Design the front half of a small tilting camera head for a toy quadcopter. The user turns it by hand from level to straight down, and it must stay where it is put. Datum: centre of the tilt axis; x along that axis, y to the rear, mm.

The rear half meets yours at y 0 and has two locating pins, 1.16 thick and 1.8 long, at x ±5.7. The two halves are bonded.

The head hangs between cheeks at x ±8.2. They have bearings of 4.9 bore out to x ±11.8. An O-ring, 2.5 bore and 1.5 thick, works in each bearing at x ±10 and should be squeezed by a fifth. Between the cheeks, keep within 10 of the tilt axis. Fixed tilt stops for the rear half also stand there, and yours must pass them: two come down to 7 above the axis, at y -2.4 to -1.3, and a bar lies 7 behind it, from the axis's level to 2.2 below.

The camera module is 8 x 8 x 2.2 with its front face at y -2.2. Its barrel is 6 wide and 2.4 long, and ends in a lens 2.6 wide that reaches y -5.7. It must sit square, with a clear wide-angle view.

30,000 a year. The tool has no side cores.

A one-piece head would close round the module: its core couldn't come out, nor the module go in. With the parting on the tilt axis, each half carries half of each trunnion, the O-ring grooves are no undercuts, and a tool that opens along the lens forms everything. ABS suits this, because it moulds finely and bonds well with solvent cement.

The trunnions are 4.5 mm thick in the 4.9 mm bearings. The groove's root is 2.5 mm, so the ring has (4.9 - 2.5) / 2 = 1.2 mm for its 1.5 mm section: the 20% squeeze that gives the friction.

The shell is 15.2 x 12.4 mm with 1 mm walls. Its face stands 7.5 mm ahead of the axis, and its edge turns at about 9.3 mm, inside the 10 mm allowed. Its top and bottom lie 6.2 mm from the axis, and pass the tilt stops by 0.8 mm.

A ring behind the face seats the barrel, and four ribs hold the module square with 0.03 mm a side. The lens opening flares from 2.8 to 6.3 mm, which keeps the rim more than 55° off the lens axis. Two blind holes take the rear half's pins.

The model, in build123d:

```python
"""Camera front."""

from build123d import *

WALL = 1
HEAD_SIZE = (15.2, 12.4, 4)
HEAD_FACE = (13.6, 11, 3.6)
HEAD_FRONT = 7.5
TRUNNION, TRUNNION_X = 4.5, 12.8
CHEEK_IN = 8.2
O_RING = (2.5, 1.5)
O_RING_X = 10
HEAD_PINS = 5.7
MODULE, MODULE_Y, MODULE_LENS = (8, 2.2), -2.2, (6, 2.4)


def stack(*wires):
    return Solid.make_loft(list(wires), ruled=True)


def along_x(profile, x0, x1):
    return Solid.extrude(Face(Wire.make_polygon([(x0, y, z) for y, z in profile])), (x1 - x0, 0, 0))


def turned(profile, angle=360, start=0):
    """A profile of (radius, z), revolved about z."""
    return Solid.revolve(Face(Wire.make_polygon([(r, 0, z) for r, z in profile])), angle, Axis.Z).rotate(Axis.Z, start)


def pair(shape):
    return [shape, shape.mirror(Plane.YZ)]


def head_section(y, size, wall=0.0):
    wide, high, corner = size
    outline = Wire.make_rect(wide - 2 * wall, high - 2 * wall)
    return Plane.XZ.offset(-y) * outline.fillet_2d(corner - wall, outline.vertices())


def trunnion_half(way):
    """Half of the right trunnion, with its O-ring groove; the half ahead of the axis for way = -1."""
    r, root, groove = TRUNNION / 2, O_RING[0] / 2, 1
    profile = [(0, 6.9), (r + 0.7, 6.9), (r + 0.7, CHEEK_IN - 0.25), (r, CHEEK_IN - 0.25), (r, O_RING_X - groove), (root, O_RING_X - groove), (root, O_RING_X + groove), (r, O_RING_X + groove),
               (r, TRUNNION_X - 0.4), (r - 0.4, TRUNNION_X), (0, TRUNNION_X)]
    return turned(profile, 180, 0 if way > 0 else 180).rotate(Axis.Y, 90)


def about_y(profile):
    """A profile of (radius, y), revolved about y."""
    return turned(profile).rotate(Axis.X, -90)


full, seat = tuple(v - 0.2 for v in HEAD_SIZE), MODULE_Y - MODULE_LENS[1]
with BuildPart() as front:
    add(stack(head_section(0, HEAD_SIZE), head_section(2.5 - HEAD_FRONT, full), head_section(-HEAD_FRONT, HEAD_FACE)))
    add(pair(trunnion_half(-1)))
    add(stack(head_section(0, HEAD_SIZE, WALL), head_section(2 - HEAD_FRONT, full, WALL + 0.1)), mode=Mode.SUBTRACT)
    add(stack(head_section(-HEAD_FRONT, HEAD_FACE, 0.8), head_section(0.8 - HEAD_FRONT, HEAD_FACE, 1.1)), mode=Mode.SUBTRACT)
    add(about_y([(0, 0.2 - HEAD_FRONT), (4, 0.2 - HEAD_FRONT), (4.3, 1 - HEAD_FRONT), (4, seat + 1.2), (0, seat + 1.2)]))  # lens ring, and the module's seat behind it
    add(pair(Pos(HEAD_PINS, 0, 0) * about_y([(0, 1.8 - HEAD_FRONT), (1.64, 1.8 - HEAD_FRONT), (1.56, 0), (0, 0)])))
    flat, wall = MODULE[0] / 2 + 0.03, HEAD_SIZE[1] / 2 - WALL + 0.3  # four ribs hold the module square
    rib = [(1.5 - HEAD_FRONT, flat - 1), (MODULE_Y - 0.2, flat - 0.95), (MODULE_Y - 0.2, flat), (-0.7, flat), (-0.3, flat + 0.4), (-0.3, wall), (1.5 - HEAD_FRONT, wall)]
    add([one for half in pair(along_x(rib, 2.2, 3.3)) for one in (half, half.mirror(Plane.XY))])
    barrel = MODULE_LENS[0] / 2 + 0.05
    add(about_y([(0, -HEAD_FRONT), (3.15, -HEAD_FRONT), (3.05, 0.6 - HEAD_FRONT), (1.4, 1.8 - HEAD_FRONT), (1.4, seat), (barrel, seat), (barrel, seat + 0.9), (barrel + 0.3, seat + 1.2), (barrel + 0.3, 0), (0, 0)]), mode=Mode.SUBTRACT)
    add(pair(Pos(HEAD_PINS, 0, 0) * about_y([(0, -2.2), (0.64, -2.2), (0.64, 0), (0, 0)])), mode=Mode.SUBTRACT)

result = front.part
```
